One ring in each robot reducer sets the preload of the large bearings that carry the arm.

It sits between the inner ring of a ball bearing, bore 305 mm, and the rim of an end plate that presses the bearing down. The bearing's face reaches out to 323.5 mm and the rim to 320 mm. In the corner between the plate's seat, 305.08 mm, and the rim is a ground radius of 2 mm, which the piece must clear. At assembly the plate lies on its back in a nest, which holds the piece flush with the rim until the bearing has shrunk on.

The gap is 2 mm nominally, and differs with each measured pair of bearings. Under the arm's full tilt the rim presses with up to 250 N on each millimetre round the ring. Nothing moves here, but any settling would loosen the arm. Plan for 3,000 a year.

The corner's radius ends at 305.08 + 2 × 2 = 309.08 mm. A bore of 309.4 mm clears it by 0.16 mm all round. The radius can't centre the ring: it runs out level with the rim, so a ring pushed aside would climb it and sit askew. The nest centres it, by its outside. The outside is 320 mm, flush with the rim.

That makes a flat ring 5.3 mm wide. At 250 N per millimetre the pressure is 250 / 5.3 = 47 MPa, little for hard spring steel, which won't settle.

Such a wide, thin ring would warp if it were hardened after cutting, so it is cut from sheet that is already hard. A laser does that without a tool; a blanking die for 320 mm would hardly pay at 3,000 a year. Both faces are then ground to the thickness that the measured bearings need, nominally 2 mm.

The part in CadQuery (millimetres):

```python
"""Main spacer."""

import cadquery as cq

MAIN_BORE = 305
TRACK_D = 320
SPACER_T = 2  # nominal; ground to set the bearings' preload
SPACER_PLAY = 0.2
PLATE_CORNER = 2  # radius between the end plate's seat and its rim, which the bore must clear


def flat_ring(bore, outside, thickness):
    return cq.Workplane("XY").circle(outside / 2).circle(bore / 2).extrude(thickness)


MAIN_SPACER = (MAIN_BORE + 2 * (PLATE_CORNER + SPACER_PLAY), TRACK_D, SPACER_T)

result = flat_ring(*MAIN_SPACER)
```
